- A small friction element for a hand-worked 1:87 steam shovel, used in three places: as a brake on the winch, as a brake on the stick's drive, and as the overload clutch between hoist gear and drum.
- Each place is the same: a smooth 1.6 mm shaft through a round pocket 3.2 mm in diameter and 1.4 mm deep, measured from the pocket's floor. A flat face closes the mouth.
- It must hold at least 0.1 N mm for weeks, and slip before 1.5 N mm, so that the dipper stick isn't broken by overwinding.
- It should slip on the shaft and stay still in the pocket.
- Shaft and pocket are polystyrene, which many plasticisers attack.
- Builders push it in with tweezers; no adjustment.
- Three a kit, 15,000 a year.

Hard plastic rubbing on hard plastic would depend on tolerances of a few hundredths, so the bush is soft: a thermoplastic elastomer of 20 Shore A, in a grade that spares polystyrene.

Free, it measures 3.3 mm outside and 1.4 mm in the bore, a wall of 0.95 mm. The space between shaft and pocket is 0.8 mm, so the wall is squeezed by 16%. Such a material changes shape but hardly volume. The bush is therefore only 1.0 mm long and fills 83% of the pocket, with room to spread endways.

The outer face has twice the shaft's radius and more area, so the slip happens at the shaft. I estimate it at 0.7 N mm, in the middle of the window; that and the loss of grip over weeks are still to be tested.

A 0.1 mm chamfer on both outer edges helps it into the pocket. It is moulded along its bore.

The model, in CadQuery:

```python
"""Slip bush."""

import cadquery as cq

LEAD_IN = 0.2
BUSH_D = 3.3
BUSH_BORE = 1.4
BUSH_L = 1.0


def make_soft_ring(outer, bore, width):
    return (
        cq.Workplane("XZ")
        .circle(outer / 2)
        .circle(bore / 2)
        .extrude(width / 2, both=True)
    )


result = (
    make_soft_ring(BUSH_D, BUSH_BORE, BUSH_L)
    .edges("%CIRCLE")
    .edges(cq.selectors.RadiusNthSelector(-1))
    .chamfer(LEAD_IN / 2)
)
```
